- Function: pass the push of an adjusting screw from a cross pin to a disc spring, inside the pivot of a prosthetic knee.
- It slides on a ground shaft of 9.96 mm.
- The disc spring is 20 mm outside and 10.2 mm inside, and touches with its outer edge.
- The pin is a 2 mm hardened dowel, 18 mm long. It crosses the shaft through a slot and must stay fixed in this part.
- Between the spring's edge, as set, and the next link there are 3.2 mm. The part must be able to back off by 0.2 mm to free the spring.
- The room round it is 22.8 mm across.
- Force: 110 N as set, 260 N at most.
- Sweat gets in. Yearly need: 6,000.

The disc spring presses with its outer edge, so the ring must reach the same 20 mm. Its 10.1 mm bore slides on the shaft.

The gap settles the thickness. At 3 mm, the ring keeps the 0.2 mm it needs to back off, and has about 0.5 mm of metal on each side of the pin.

The pin's hole runs straight across the middle of the thickness, reamed to 1.98 mm for a press fit. The 18 mm pin ends 1 mm inside the rim at both ends, so nothing sticks out into the room.

Forces are small, so free-cutting stainless 303 will do without hardening. The ring is turned from bar, then drilled and reamed in a jig, and blackened.

The model, in OpenSCAD:

```openscad
// Friction ring. The cross pin's hole lies along Y.

$fn = 96;

ring_d = 20;
ring_t = 3;
ring_bore = 10.1;
cross_pin_d = 2;
cross_pin_grip = 0.02;
eps = 0.01;

difference() {
    cylinder(d = ring_d, h = ring_t);
    translate([0, 0, -eps])
        cylinder(d = ring_bore, h = ring_t + 2 * eps);
    translate([0, 0, ring_t / 2])
        rotate([90, 0, 0])
            cylinder(d = cross_pin_d - cross_pin_grip, h = 2 * ring_d, center = true);
}
```
